Litter thrown by a sweeper's roller enters a removable bin through an opening in a fixed wall. Design that wall. Heights are from the floor, widths from the centre line.

- The bin's own mouth is 336 mm wide, from z 76 to 160, with 12 mm corners. The opening must not narrow it.
- A foam seal round the mouth, reaching ±183.5 mm and from z 66 to 176, is stuck to the wall's rear face. The bin squeezes it.
- Above, the wall joins a steel floor with its underside at z 195. Below, it joins a steel pocket with its underside at z 52.
- Two steel bin rails, at 145 to 180 mm either side and z 58 to 64, end on its rear face. Together they carry a full bin of 26 kg, whose centre of mass lies 218 mm behind the wall. They are also welded to the side frames, 156 mm behind the wall. The bin is drawn out to the rear, and for the first 100 mm it rests on the rails alone.
- Swinging roller arms pass at ±206 mm.
- Abrasive dust; 2,000 a year.

All the neighbours that hold this wall are steel and stay for good, so it is a flat 3 mm S235 plate, laser cut, welded in and powder coated with the frame.

The plate is 408 mm wide, which leaves 2 mm to the roller arm on each side, and 143 mm high, from the pocket's underside to the floor above. The window repeats the bin's mouth exactly, 336 × 84 mm with 12 mm corners, so no edge stands in the litter's path.

What remains round the window is 36 mm at each side, 35 above and 24 below. The seal needs 15.5, 16 and 10 mm of that, so it lies on flat steel all round. The rails meet the plate below the ends of the sill, close to the full-height sides, and so load the thin strip under the window very little. The side frames bear the bin: its 255 N acts 62 mm behind their welds, so the two rails together pull the plate up by only 255 × 62 / 156 = 101 N. With the bin drawn out by 100 mm this grows to 255 × 162 / 156 = 265 N, or 133 N at each rail, which is still under 2 MPa of shear in the strip's 24 × 3 mm. The rails' tops end 2 mm below the seal, so they are welded to the plate at their side edges only; a bead on top would lift the foam.

CAD program (build123d, mm):

```python
"""Mouth plate, drawn lying flat: y is the height from the floor, and z = 0 is the rear face."""

import math
from build123d import *

CUT = Mode.SUBTRACT
PLATE_T = 3
FLOOR_Z = 195
CRADLE_Z = 52
MOUTH = (336, 76, 160)
ARM_X = 206


def tan(degrees):
    return math.tan(math.radians(degrees))


def symmetric(half):
    """A closed outline from its half."""
    return [*half, *[(-p[0], *p[1:]) for p in reversed(half) if p[0]]]


def rectangle(u, v, width, height, r=0):
    return [(u + a * width / 2, v + b * height / 2, r) for a, b in ((-1, -1), (1, -1), (1, 1), (-1, 1))]


def contour(points, grow=0):
    """A wire through corners (u, v) or (u, v, radius), moved outward by grow."""
    corners = [Vector(p[0], p[1]) for p in points]
    turn = math.copysign(1, sum(a.cross(b).Z for a, b in zip(corners, corners[1:] + corners[:1])))
    runs = []
    for k, p in enumerate(points):
        come, go = (corners[k] - corners[k - 1]).normalized(), (corners[(k + 1) % len(points)] - corners[k]).normalized()
        corner = corners[k] + Vector(come.Y + go.Y, -come.X - go.X) * (turn * grow / (1 + come.dot(go)))
        if len(p) < 3 or not p[2]:
            runs.append((corner, None, corner))
            continue
        r = max(p[2] + grow * turn * math.copysign(1, come.cross(go).Z), 0.3)
        half = math.acos(come.dot(go)) / 2
        runs.append((corner - come * r * math.tan(half), corner + (go - come).normalized() * r * (1 / math.cos(half) - 1), corner + go * r * math.tan(half)))
    edges = []
    for (start, middle, end), following in zip(runs, runs[1:] + runs[:1]):
        edges += [Edge.make_three_point_arc(start, middle, end)] if middle else []
        edges += [Edge.make_line(end, following[0])] if (following[0] - end).length > 1e-4 else []
    return Wire(edges)


def shape(plane, points, grow=0):
    return plane * Face(contour(points, grow))


def prism(plane, points, start, end, grow=0, draft=0):
    """The outline from start to end along the plane's normal; it widens toward end by draft."""
    if not draft:
        return Solid.extrude(shape(plane.offset(start), points, grow), plane.z_dir * (end - start))
    return Solid.make_loft([plane.offset(start) * contour(points, grow), plane.offset(end) * contour(points, grow + abs(end - start) * tan(draft))], ruled=True)


def sheet(plane, points, t):
    extrude(shape(plane, points), t, plane.z_dir)


def window(plane, *outlines):
    add([prism(plane, outline, -1, 10) for outline in outlines], mode=CUT)


TOP = Plane.XY


def mouth_outline():
    width, sill, lintel = MOUTH
    return rectangle(0, (sill + lintel) / 2, width, lintel - sill, 12)


with BuildPart() as plate:
    sheet(TOP, symmetric([(ARM_X - 2, CRADLE_Z, 3), (ARM_X - 2, FLOOR_Z)]), PLATE_T)
    window(TOP, mouth_outline())

result = plate.part
```
